When a DN500 vacuum gate valve shuts, a sprung plunger lands on a 25.4 mm square stainless block and holds the gate opposite its port while the carriage runs on 18 mm. Measured up from the foot, a 12 mm post from the gate slides square across the axis at 38 mm, in a bush 14 mm outside and 12 mm long; the carriage's guide, shut, spans 184 to 220 mm with 12 mm bushes, and a spring 134 mm long, 21 mm inside and 31 mm outside, pushes the plunger down from it. The post brings 2.7 kN (33.2 kN × 0.071 + 0.36 kN weight) and the spring 0.64 to 0.9 kN, at 1e-9 mbar with 150 °C bakes, for 10,000 cycles between services; the gate's collar comes within 15.9 mm of the axis, the linkage leaves 248 mm of height, and 50 are needed a year.

The plunger has to stop on the block, hold the gate's post and slide 18 mm through the guide. It is turned in one piece from 17-4PH, then aged to about 42 HRC so that foot and rod resist wear, and the rod is ground to 11.95 mm.

The 30 mm head leaves 8 mm of steel on each side of the 14 mm eye and clears the gate's collar by 0.9 mm. It ends at 50 mm, which leaves the spring its 134 mm below the guide. The foot presses on the block with only 3,600 N / 575 mm² = 6 MPa.

A 19 mm waist keeps the spring straight, with 1 mm of play all round. It ends at 182 mm, 2 mm short of the guide, so it does not stop the carriage early.

A clip groove at 238 mm allows the 18 mm of slide. Between landings, its clip holds the plunger in the guide against the spring.

The part in FreeCAD (millimetres):

```python
"""Stop plunger. Lands on the end wall's block and holds the gate opposite the port while the frame runs on."""

import FreeCAD as App
import Part
from FreeCAD import Vector

PIN = 12
PIN_PLAY = 0.05
CLIP_D = 9
CLIP_GROOVE = 1.15
PIN_TAIL = 4
BUSH_WALL = 1
EYE = PIN + 2 * BUSH_WALL
PLUNGER_D = 30
PLUNGER_HEAD = 50
WAIST_D = 19
SPARE_TRAVEL = 2
POST_Z = 38
BLOCK_H = 36
SPRING_L = 134
OVERRUN = 18
WAIST_END, PLUNGER_GRIP = PLUNGER_HEAD + SPRING_L - SPARE_TRAVEL, PLUNGER_HEAD + SPRING_L + BLOCK_H + OVERRUN


def cylinder(d, z, top):
    return Part.makeCylinder(d / 2, top - z, Vector(0, 0, z))


def tube(outer, inner, z, height):
    return cylinder(outer, z, z + height).cut(cylinder(inner, z, z + height))


def groove(outer, inner, middle, width):
    return tube(outer, inner, middle - width / 2, width)


def rim(p, *heights):
    """The round edges at the given heights."""
    return [e for e in p.Edges
            if isinstance(e.Curve, Part.Circle) and any(abs(e.Curve.Center.z - z) < 0.001 for z in heights)]


head = cylinder(PLUNGER_D, 0, PLUNGER_HEAD)
waist = cylinder(WAIST_D, PLUNGER_HEAD, WAIST_END)
pin = cylinder(PIN - PIN_PLAY, WAIST_END, PLUNGER_GRIP + PIN_TAIL)
p = head.multiFuse([waist, pin]).removeSplitter()
p = p.makeChamfer(1, rim(p, 0, PLUNGER_GRIP + PIN_TAIL))
p = p.cut(groove(PIN, CLIP_D, PLUNGER_GRIP + CLIP_GROOVE / 2, CLIP_GROOVE))
p = p.cut(Part.makeCylinder(EYE / 2, 2 * PLUNGER_D, Vector(0, -PLUNGER_D, POST_Z), Vector(0, 1, 0)))

result = p
Part.show(result)
```
